- Links a tilting tabletop to its case, ends its travel at 60 degrees, and is gripped by a friction brake on the way. One at each side; two a year.
- Datum: the tabletop's hinge axis, seen from the side.
- On the tabletop: a 6 mm pin, 223 ahead and 15 mm below the datum when shut. It swings up with the top.
- On the case: a fixed post, 253 ahead and 117 mm below. Its 8 mm journal stands 4.6 mm proud of a shoulder.
- The brake's two nylon washers, each 1.6 mm thick, sit on that journal, one on each face of the arm. A spring must clamp them without reaching the journal's end.
- Friction: 56 N per arm, either way. At the stop: 64 N if one arm takes all.
- A table leg begins 345 mm ahead of the datum.

The distance from pin to post grows from 106 mm when shut to 329 mm at 60 degrees. One flat arm with a slot covers that: the slot's far end is the stop, and its near end leaves 5 mm spare when the top is shut. Shut, the arm hangs down beside the post and clears the leg.

I laser-cut it from 2 mm stainless 304 and polish it, since the washers rub on its faces. It is 20 mm wide, with an 8.2 mm slot and a 6.2 mm pin hole, so 5.9 mm remains on each side of the slot. At the stop that carries 64 / (2 × 5.9 × 2) = 2.7 MPa.

Closing the top pushes on the arm, and this settles the thickness. Taken as slotted over its full 329 mm, it buckles at about 139 N against 56 N of friction. At 1.5 mm that would fall to 59 N. The 2 mm arm and both washers also stack to 5.2 mm, more than the journal, so the spring does clamp them.

The model, in CadQuery:

```python
"""Stay arm. The origin is the centre of its pin hole, on one face, and the slot runs along +x.

The hinge axis, the brief's datum, is LID_AXIS. It, STAY_PIVOT and STAY_STUD are places in the table: forward, and up from the floor.
"""

import math
import cadquery as cq

BOARD = 18                                   # edge-glued spruce
TOP_Z = 750
UNDER_Z = TOP_Z - BOARD
BOX_BACK = 40
LID_KNUCKLE = 6
LID_RANGE = 60
LID_AXIS = (BOX_BACK - LID_KNUCKLE / 2, UNDER_Z - LID_KNUCKLE / 2)
STAY_PIVOT = (260, 714)
STAY_STUD = (290, 612)
STAY_T = 2
STAY_W = 20
STAY_PLAY = 0.2
STAY_PIN = 6
POST_JOURNAL = (8, 4.6)


def turned(point, centre, degrees):
    a, u, v = math.radians(degrees), point[0] - centre[0], point[1] - centre[1]
    return centre[0] + u * math.cos(a) - v * math.sin(a), centre[1] + u * math.sin(a) + v * math.cos(a)


STAY_OPEN = math.dist(turned(STAY_PIVOT, LID_AXIS, LID_RANGE), STAY_STUD)
shut = math.dist(STAY_PIVOT, STAY_STUD)
opened = STAY_OPEN
slot_w = POST_JOURNAL[0] + STAY_PLAY

arm = (
    cq.Workplane("XY")
    .moveTo(opened / 2 + 2, 0)
    .slot2D(opened + 4 + STAY_W, STAY_W)
    .moveTo(0, 0)
    .circle((STAY_PIN + STAY_PLAY) / 2)
    .moveTo((shut - 5 + opened) / 2, 0)
    .slot2D(opened - (shut - 5) + slot_w, slot_w)
    .extrude(STAY_T)
)

result = arm
```
